Fix a belt pulley to a plain motor shaft without play, at any angle, so that it can be taken off on site.

- Datum: the pulley's outer face; depths run inwards.
- Shaft: 38 k6, its end 3 mm deep.
- Pulley: recess 82 mm wide and 14 deep. From its floor a 1:8 conical bore, 50.75 mm at the mouth, runs 41 mm further in.
- Eight M6 threads, 14 mm deep, in the recess floor on a 69 mm circle.
- Torque 140 Nm, reversing at every stroke of the axis; hold at least twice that.
- Nothing but screw heads may stand out of the recess.
- One a motor, 3,000 a year.

The bush is a cone with a 12 mm flange. Eight M6 screws through the flange draw it into the pulley, and four slits, 1.5 mm wide, let it shut on the shaft. At 10 Nm a screw the pull is about 67 kN. With friction of 0.12 the cone turns that into roughly 360 kN of squeeze, enough for 800 Nm; half of that would still be 2.9 times the load.

The slits stop 3 mm short of the flange, where the fingers are stiff. The bore is therefore relieved to 39 mm there and grips only over the inner 34 mm.

The cone leans 3.6° a side, less than the friction angle, so it stays put when the screws come out. Two M8 holes between the screws jack it free against the recess floor.

42CrMo4 stands the squeeze in a wall that thins to 4 mm. Cone and bore are turned in one chucking so that the pulley runs true, then the bush is drilled, slit and blackened.

The model, in OpenSCAD:

```openscad
// Clamp bush. Eight screws draw the slit cone into the pulley and shut it on the shaft; z = 0 is the back of its flange.

$fn = 180;
eps = 0.01;

EDGE_BREAK = 0.4;
CLEAR_M6 = 6.6;
END_D = 38;
CLAMP_D = 81.5;
CLAMP_R = 34.5;
CLAMP_SCREWS = 8;
CLAMP_T = 12;
CONE_D = 51;
CONE_L = 40;
CONE_TAPER = 1 / 8;
CONE_FIT = 0.04;
SLIT_W = 1.5;

// Drills down from z = 0.
module drilled(d, depth) {
    translate([0, 0, -depth - eps])
        cylinder(d = d, h = depth + 2 * eps);
}

// Breaks the edge of a hole's mouth.
module broken(d) {
    r = d / 2 + EDGE_BREAK;
    translate([0, 0, -r])
        cylinder(r1 = 0, r2 = r + eps, h = r + eps);
}

// Places the children at count even steps round a circle.
module polar(r, count, start = 0) {
    for (i = [0 : count - 1])
        rotate([0, 0, start + i * 360 / count])
            translate([r, 0, 0])
                children();
}

JACK_TURN = 2.5 * 360 / CLAMP_SCREWS;
SLIT_L = CONE_L - 3;
BUSH_RELIEF_R = END_D / 2 + 0.5;
BUSH_RELIEF_L = CLAMP_T + 6;

// Half the section, as [radius, z].
BUSH_OUTSIDE = [
    [(CONE_D + CONE_FIT - CONE_L * CONE_TAPER) / 2, -CONE_L],
    [(CONE_D + CONE_FIT) / 2, 0],
    [CLAMP_D / 2, 0],
    [CLAMP_D / 2, CLAMP_T - EDGE_BREAK],
    [CLAMP_D / 2 - EDGE_BREAK, CLAMP_T]
];
BUSH_INSIDE = [
    [BUSH_RELIEF_R + EDGE_BREAK, CLAMP_T],
    [BUSH_RELIEF_R, CLAMP_T - EDGE_BREAK],
    [BUSH_RELIEF_R, CLAMP_T - BUSH_RELIEF_L],
    [END_D / 2, CLAMP_T - BUSH_RELIEF_L],
    [END_D / 2, -CONE_L]
];

module bush() {
    difference() {
        rotate_extrude()
            polygon(concat(BUSH_OUTSIDE, BUSH_INSIDE));

        translate([0, 0, CLAMP_T]) {
            polar(CLAMP_R, CLAMP_SCREWS)
                drilled(CLEAR_M6, CLAMP_T);
            polar(CLAMP_R, 2, JACK_TURN) {
                drilled(8, CLAMP_T);  // M8, to jack the cone out
                broken(8);
            }
        }

        for (a = [0, 90])
            rotate([0, 0, a])
                translate([-(CONE_D + 2) / 2, -SLIT_W / 2, -CONE_L - eps])
                    cube([CONE_D + 2, SLIT_W, SLIT_L + eps]);
    }
}

bush();
```
